The saddle joins a drone's left lift boom to the wing above. Its datum is the boom's mid-length and parting plane. A 20 mm square carbon tube runs through it, axis 4 mm up. The wing offers two 16 mm pillars ending 21.3 mm up, with sockets 9.7 mm deep for M5 screws from above: a round one, 12.3 mm, 93 behind, and a slot, 12.3 x 13.3, 30 ahead.

A floating plug, flange 53 x 12.5 mm, screws 47 apart, faces up 54 behind, seated 19.45 up; its contacts and leads go down into the tube through a window. A landing leg bolts to the inner flank, 19 inboard at the parting plane, on a face whose top leans 2 degrees toward the boom, with four M4 screws, 68 and 106 ahead, 10.7 up and 3.3 down. Pods, 33 mm wide, 19 above and 10 below, with 1.2 mm walls, join 170 mm either way; each hooks a tongue, 8 x 1.8 mm, its top 17.65 up, 5 mm under the saddle's end. Rotors push up 53 N each, 362 mm out, together or singly. 100 a year; outdoor use.

One piece has to hold a tube, two spigots, a plug and a leg, and fit the wing's curved underside. I print it in PA12 and seal and paint it.

The tube's channel is 20.3 mm square and runs right through, so the tube carries the bending and the saddle only passes it on. Two 12 mm spigots, 10 mm high with tapered tips, enter the wing's sockets. One front rotor alone presses the front spigot with 53 x 455 / 123 = 196 N, about 4 MPa on its tip. It pulls the rear screw with 143 N, so each spigot is bored for an M5 insert.

The body is hollow with 1.3 mm walls, but solid at both spigots and behind the leg's four inserts. Its top follows the wing with 0.2 mm of air, so that only the spigots seat. At each end an 8 mm spigot carries the pod.

CAD program (build123d, mm):

```python
"""Left saddle."""

import math
from bisect import bisect
from collections import namedtuple
from functools import cache
from itertools import accumulate
from build123d import *

DRAFT = 1.5
FIT = 0.15  # bond line, or play between ground carbon tubes
PLAY = 0.3  # across a sintered or laser-cut seat
SIDES = (-1, 1)
STAND_SPLAY, STAND_ARM = 27, 468  # a service stand sets the aircraft's height, which cancels out in this part
CAP_D = 34
BAR_DROP = 39.5
PIVOT_HEIGHT = CAP_D / 2 + STAND_ARM * math.cos(math.radians(STAND_SPLAY))
AXIS_HEIGHT = 2 * PIVOT_HEIGHT - CAP_D / 2 + BAR_DROP
Panel = namedtuple("Panel", "root end lead trail shape flap throw horn seat")
WING = Panel(110, 1133, (83, 32), (-160, -127), (0.15, 0.04, 2.6), (617, 1133), 20, 727, 14)
WING_DROP = 14
DIHEDRAL = 0.85
INCIDENCE = 3.3
LEG_X = 372
LEG_SCREWS = (68, 106)
LEG_SCREW_Z = (-29, -43)
PLUG_FLANGE = (53, 12.5, 0.8)
PLUG_SCREWS = 47
PLUG_BODY = (41.3, 10.7, 4.5)
PLUG_GAP = 6.6
PLUG_BUSH = 0.4
PLUG_FLOAT = 0.5
PLUG_Y = -54
BOOM_X = 391
BOOM_DROP = 39
CANT = 2
POD_ROWS = ((424, 0, 0, 0, 2.2, 2.2), (410, 19, 10, 10, 2.2, 2.2), (388, 33, 17, 17, 2.2, 2.3), (358, 39.5, 20, 20, 2.3, 2.4), (330, 36, 20, 19, 2.3, 2.4),
            (300, 24, 19, 14, 2.4, 2.6), (270, 17, 19, 11, 2.8, 3), (230, 16, 19, 10, 3, 3), (140, 17, 19, 10, 3, 3))
POD_WALL = 1.2
POD_JOINT = 170
SADDLE_ROWS = ((-170, 16.6), (-135, 19.5), (0, 18.5), (110, 17), (170, 16.6))  # y, half width
BOOM_SCREWS, BOOM_SEAT, BOOM_BOSS = ((30, 55.5, 30), (-93, 43.5, 20)), 21, 12  # y, height of the head's seat, length
BOOM_SPIGOT, BOOM_PILLAR, BOOM_PLUG_Z = 10, 16, 27.25  # the spigots are 3 deep in their pillars before the plug's shell meets its socket
BOOM_SLOT = 1  # the rear spigot, beside the plug, locates the boom; the front one has this much more play along it
BOOM_TUBE = 20
BOOM_TUBE_Z = 4
SPINE = (8, 1.8)
SPINE_TONGUE = 5
AIR = Pos(0, 0, AXIS_HEIGHT)
WING_AT = AIR * Pos(0, 0, -WING_DROP) * Rot(0, -DIHEDRAL, 0) * Rot(INCIDENCE, 0, 0)
BOOM = AIR * Pos(BOOM_X, 0, -BOOM_DROP) * Rot(0, -CANT, 0)
ACROSS = Plane.YZ.location  # a flat piece that stands across the span
UPRIGHT = Plane.XZ.location  # a flat piece that stands across the fuselage
OVER = Rot(180, 0, 0)


def within(frame, place):
    """The place as seen from the frame."""
    return frame.inverse() * place


def boss(d, z0, z1, *spots, on=Location(), mode=Mode.ADD):
    with BuildSketch(Plane(on * Pos(0, 0, z0))) as sketch:
        with Locations(*spots or [(0, 0)]):
            Circle(d / 2)
    extrude(sketch.sketch, amount=z1 - z0, mode=mode)


def bore(d, z0, z1, *spots, on=Location()):
    boss(d, z0, z1, *spots, on=on, mode=Mode.SUBTRACT)


def pad(width, length, z0, z1, *spots, r=0, on=Location(), mode=Mode.ADD):
    with BuildSketch(Plane(on * Pos(0, 0, z0))) as sketch:
        with Locations(*spots or [(0, 0)]):
            if 2 * r >= min(width, length):
                SlotOverall(max(width, length), min(width, length), rotation=90 * (length > width))
            elif r:
                RectangleRounded(width, length, r)
            else:
                Rectangle(width, length)
    extrude(sketch.sketch, amount=z1 - z0, mode=mode)


def pocket(width, length, z0, z1, *spots, r=0, on=Location()):
    pad(width, length, z0, z1, *spots, r=r, on=on, mode=Mode.SUBTRACT)


def taper(d0, d1, z0, z1, *spots, on=Location(), mode=Mode.ADD):
    with Locations(*(on * Pos(*spot, z0) for spot in spots or [(0, 0)])):
        Cone(d0 / 2, d1 / 2, z1 - z0, align=(Align.CENTER, Align.CENTER, Align.MIN), mode=mode)


def eased(rows, at):
    """The row at a place between the given ones, on curves that pass through them and never overshoot."""
    steps = [b[0] - a[0] for a, b in zip(rows, rows[1:])]
    rates = [[(v - u) / h for u, v in zip(a[1:], b[1:])] for a, b, h in zip(rows, rows[1:], steps)]
    slopes = [rates[0], *([2 * p * q / (p + q) if p * q > 0 else 0 for p, q in zip(a, b)] for a, b in zip(rates, rates[1:])), rates[-1]]
    k = min(max(bisect([r[0] for r in rows], at) - 1, 0), len(steps) - 1)
    t, h = (at - rows[k][0]) / steps[k], steps[k]
    return [(1 + 2 * t) * (1 - t) ** 2 * a + t * (1 - t) ** 2 * h * p + t * t * (3 - 2 * t) * b + t * t * (t - 1) * h * q
            for a, b, p, q in zip(rows[k][1:], rows[k + 1][1:], slopes[k], slopes[k + 1])]


def girth(rows, y, inset=0, lead=0):
    """Half width, height above and depth below the parting of a round-nosed body, inset under its skin and lead behind y; then its fullness."""
    nose = rows[0][0]
    along = [(math.sqrt(nose - r[0]), *r[1:]) for r in rows]
    here, aft = eased(along, math.sqrt(nose - y)), eased(along, math.sqrt(nose - y + 0.01))
    slopes = [(b - a) / 0.01 for a, b in zip(here[:3], aft)]
    return [v + s * lead - inset * math.hypot(1, s) for v, s in zip(here, slopes)] + here[3:]


def arch(y, half, high, power):
    """Half a section across Y: a full ellipse that leans in from the parting by the draft."""
    lean, turns = math.tan(math.radians(DRAFT)) * abs(high), [k * math.pi / 200 for k in range(201)]
    rise = [math.sin(t) ** (2 / power) if 0 < k < 200 else 0 for k, t in enumerate(turns)]
    fine = [Vector((half - lean * r) * math.copysign(abs(math.cos(t)) ** (2 / power), math.cos(t)), y, high * r) for t, r in zip(turns, rise)]
    run = [0, *accumulate((b - a).length for a, b in zip(fine, fine[1:]))]
    spots = [(bisect(run, s := run[-1] * k / 12) - 1, s) for k in range(1, 12)]
    points = [fine[0], *(fine[i] + (fine[i + 1] - fine[i]) * ((s - run[i]) / (run[i + 1] - run[i])) for i, s in spots), fine[-1]]
    ways = [Vector(-lean, 0, way * high).normalized() * (run[-1] / 12) for way in (1, -1)]
    return Edge.make_spline(points, ways, parameters=list(range(13)), scale=False)


def ring(y, half, above, below, upper, lower, side=0, past=0):
    """A whole section, or its upper (1) or lower (-1) half on a skirt that reaches past the parting."""
    top, bottom = arch(y, half, above, upper), arch(y, half, -below, lower)
    if not side:
        return Wire([top, bottom])
    skirt = [(-half, y, 0), (-half - 0.1, y, -side * past), (half + 0.1, y, -side * past), (half, y, 0)]
    return Wire([top if side > 0 else bottom, *(Edge.make_line(a, b) for a, b in zip(skirt, skirt[1:]))])


@cache
def trunk(rows, front, back, inset=0, side=0, past=0):
    """A length of such a body, clear of its nose."""
    count = max(round((front - back) / 14), 2)
    return Solid.make_loft([ring(y := front + (back - front) * k / count, *girth(rows, y, inset), side, past) for k in range(count + 1)])


def foil_height(u, chord, side, thick, camber, edge):
    """Height of the upper (1) or lower (-1) face of a NACA four-digit section at the fraction u of its chord."""
    half = 5 * thick * (0.2969 * math.sqrt(u) - 0.126 * u - 0.3516 * u ** 2 + 0.2843 * u ** 3 - 0.1036 * u ** 4)
    mean = camber * ((0.8 * u - u * u) / 0.16 if u < 0.4 else (0.2 + 0.8 * u - u * u) / 0.36)
    return chord * (mean + side * half) + side * edge / 2 * u


def foil_points(x, nose, tail, side, shape, inset=0, rise=0, start=0, stop=1):
    """Points of one face from start to stop of the chord, inset under the skin."""
    chord, points = nose - tail, []
    for k in range(13):
        t = math.sqrt(start) + (math.sqrt(stop) - math.sqrt(start)) * k / 12
        a, b = (Vector(x, nose - chord * s * s, rise + foil_height(s * s, chord, side, *shape)) for s in (t, t + 1e-5))
        way = (b - a).normalized() if t else Vector(0, 0, side)
        points.append(a + Vector(0, -way.Z, way.Y) * side * inset)
    return points


def curve(points):
    return Edge.make_spline(points, parameters=list(range(len(points))))


def edges_at(panel, x):
    share = (x - panel.root) / (panel.end - panel.root)
    return [a + (b - a) * share for a, b in (panel.lead, panel.trail)]


PLUG_SEAT = PLUG_GAP + PLUG_FLANGE[2] + PLUG_BUSH  # from the socket's flange to the seat of the plug's float bushes
PLUG_SPOTS = [(side * PLUG_SCREWS / 2, 0) for side in SIDES]


def plug_seat(place, depth):
    """Cuts the way in which a wing plug's body floats, and the holes for its bushes' screws."""
    pocket(*(size + 2 * PLUG_FLOAT for size in PLUG_BODY[:2]), PLUG_SEAT - 1, PLUG_SEAT + depth, r=2, on=place)
    bore(1.7, PLUG_SEAT - 1, PLUG_SEAT + 6, *PLUG_SPOTS, on=place)


BOOM_IN_WING = within(WING_AT, BOOM)
BOOM_PLUG = Pos(0, PLUG_Y, BOOM_PLUG_Z) * Rot(0, 0, 90) * OVER
BOOM_SPOTS, SPIGOT_TOP = [(0, y) for y, _, _ in BOOM_SCREWS], BOOM_SEAT + BOOM_SPIGOT


def boom_holes(d, top, lean=0, on=Location()):
    """Cuts a slot at the front boom screw and a round hole at the rear one, from the boom's seat up."""
    front, rear = BOOM_SPOTS
    with BuildSketch(Plane(on * Pos(0, 0, BOOM_SEAT))) as sketch:
        with Locations(front):
            SlotOverall(d + BOOM_SLOT, d, rotation=90)
        with Locations(rear):
            Circle(d / 2)
    extrude(sketch.sketch, amount=top - BOOM_SEAT, taper=lean, mode=Mode.SUBTRACT)


TUBE_AT = Pos(0, 0, BOOM_TUBE_Z) * UPRIGHT
LEG_SEATS = [AIR * Pos(LEG_X, y, z) * Rot(0, -90, 0) for z in LEG_SCREW_Z for y in LEG_SCREWS]
POD_LINING = POD_WALL + FIT
POD_CROWN = POD_ROWS[-1][2]
SPINE_FLOOR = POD_CROWN - POD_LINING - SPINE[1] - 2 * PLAY


def saddle_form(y0, y1, inset):
    _, *sizes = girth(POD_ROWS, POD_JOINT)
    stations = [y0 + (y1 - y0) * k / 20 for k in range(21)]
    return Solid.make_loft([ring(y, eased(SADDLE_ROWS, y)[0] - inset, sizes[0] - inset, sizes[1] - inset, *sizes[2:]) for y in stations])


@cache
def make_saddle():
    """The middle of the right boom: a pylon that fits the wing's underside, with the leg's pad on its inner side."""
    def underside(x):
        line = foil_points(x, *edges_at(WING, x), -1, WING.shape, -0.2, 0, 0.01)
        box = [line[-1], line[-1] + Vector(0, 0, 60), line[0] + Vector(0, 0, 60), line[0]]
        return Wire([curve(line), *(Edge.make_line(a, b) for a, b in zip(box, box[1:]))])

    leg = within(BOOM, AIR * Pos(LEG_X, sum(LEG_SCREWS) / 2, sum(LEG_SCREW_Z) / 2) * ACROSS)
    spigot = trunk(POD_ROWS, POD_JOINT + 8, POD_JOINT - 1, POD_LINING)
    with BuildPart() as pylon:
        with BuildSketch(Plane.XY.offset(BOOM_TUBE_Z + 7)):
            with Locations((0, -43)):
                RectangleRounded(27, 208, 13)
        extrude(amount=20)
        add(Solid.make_loft([underside(BOOM_X - 30), underside(BOOM_X + 30)], True).moved(BOOM_IN_WING.inverse()), mode=Mode.SUBTRACT)
    with BuildPart() as room:
        add(saddle_form(8 - POD_JOINT, POD_JOINT - 8, 1.3))
        for y, length in (*((y, 16) for y, _, _ in BOOM_SCREWS), (sum(LEG_SCREWS) / 2, LEG_SCREWS[1] - LEG_SCREWS[0] + 10)):
            pocket(60, length, -30, 30, (0, y))
        pocket(60, PLUG_FLANGE[0] + 12, BOOM_TUBE_Z + 7, 30, (0, PLUG_Y))
    with BuildPart() as saddle:
        add(saddle_form(-POD_JOINT, POD_JOINT, 0))
        add([spigot, spigot.rotate(Axis.Z, 180)])
        add(pylon.part)
        pad(LEG_SCREWS[1] - LEG_SCREWS[0] + 24, 25.6, 0, 12, r=3, on=leg)
        add(room.part, mode=Mode.SUBTRACT)
        pocket(BOOM_TUBE + PLAY, BOOM_TUBE + PLAY, -200, 200, r=2, on=TUBE_AT)
        boom_holes(BOOM_PILLAR + 2 * PLAY, 40)
        boss(BOOM_BOSS, BOOM_SEAT, SPIGOT_TOP - 1, *BOOM_SPOTS)
        taper(BOOM_BOSS, BOOM_BOSS - 2, SPIGOT_TOP - 1, SPIGOT_TOP, *BOOM_SPOTS)
        bore(6, BOOM_TUBE_Z, SPIGOT_TOP, *BOOM_SPOTS)
        pocket(*(size + 2 * PLUG_FLOAT + PLAY for size in PLUG_FLANGE[:2]), 0, PLUG_SEAT, r=1, on=BOOM_PLUG)
        plug_seat(BOOM_PLUG, 8)
        for seat in LEG_SEATS:
            bore(5, -7.2, 1, on=within(BOOM, seat))
        pocket(SPINE[0] + 2 * PLAY, 2 * (SPINE_TONGUE + 4), SPINE_FLOOR, POD_CROWN - POD_WALL + FIT, *((0, way * (POD_JOINT + 3)) for way in SIDES))
    return saddle.part


part = make_saddle()

with BuildPart() as twin:
    add(part)
    mirror(about=Plane.YZ, mode=Mode.REPLACE)

result = twin.part
```
